A laptop tray hangs in front of a robot's mast, and something has to reach out from the mast's shelf to hold it. That is your part.

Measure from the shelf's front edge, at the level of its underside. The shelf has two 5.5 mm holes, 13 and 53 mm behind the edge. A cross rail closes the space 70 mm behind it. The tray has a level flange with two 5.5 mm holes, 97 and 127 mm in front of the edge, and this flange must rest at the level of the shelf's underside. Where the flange turns down, the tray's sheet is 148 mm in front.

Allow 100 N downward at the tray, for the laptop and a hand leaning on it. It can act as far as 240 mm in front of the shelf's edge, where the laptop's lower edge is. The tray should be adjustable fore and aft. We need five a year.

Shelf and tray flange both rest on one level, so a straight bar with its top at that level does the job, and a slot along the top gives the adjustment. I use 30 mm slotted profile in 6063-T6. All four screws go into nuts in the same slot, so the bar is only sawn.

It is 209 mm long. It ends 1 mm short of the cross rail, and 8 mm short of the tray's sheet, to clear the bend there.

With 100 N at the laptop's lower edge, 253 mm in front of the front shelf screw, the moment at that screw is 25.3 N m. The slot lips of the top and bottom faces alone give about 17,000 mm⁴, so the stress is 22 MPa. The bar's rear end bears up against the shelf, and the front shelf screw then pulls with about 550 N, which an M5 nut in the slot holds.

CAD program (CadQuery, mm):

```python
"""Laptop arm, drawn upright about its own axis.

z = 0 is its front end, 140 mm in front of the shelf's edge, and z runs back toward the mast.
In place the axis lies 15 mm below the shelf's underside. MAST_Y and LAPTOP_ARM_FRONT count
from the robot's middle, which is 45 mm behind the shelf's edge.
"""

import cadquery as cq

PROFILES = {20: (3.1, 1.6, 5.5, 6.6, 3.9, 4.2), 30: (4.1, 2.1, 8.25, 9.85, 6, 6.8)}  # half mouth, lip, half groove, web's start, groove's floor, core hole
MAST_Y = 40
LAPTOP_ARM_FRONT = -185


def profile_outline(size):
    """Corners of a square profile with a slot in each side."""
    mouth, lip, groove, web, floor, _ = PROFILES[size]
    h = size / 2
    half = [(h - 1, h), (mouth, h), (mouth, h - lip), (groove, h - lip), (groove, web), (groove - web + floor, floor)]
    side = half + [(-x, y) for x, y in half[::-1]]
    return [p for turn in (lambda x, y: (x, y), lambda x, y: (-y, x), lambda x, y: (-x, -y), lambda x, y: (y, -x)) for p in (turn(*q) for q in side)]


def profile(size, length):
    return (
        cq.Workplane("XY")
        .polyline(profile_outline(size))
        .close()
        .moveTo(0, 0)
        .circle(PROFILES[size][5] / 2)
        .extrude(length)
    )


result = profile(30, MAST_Y - 16 - LAPTOP_ARM_FRONT)
```
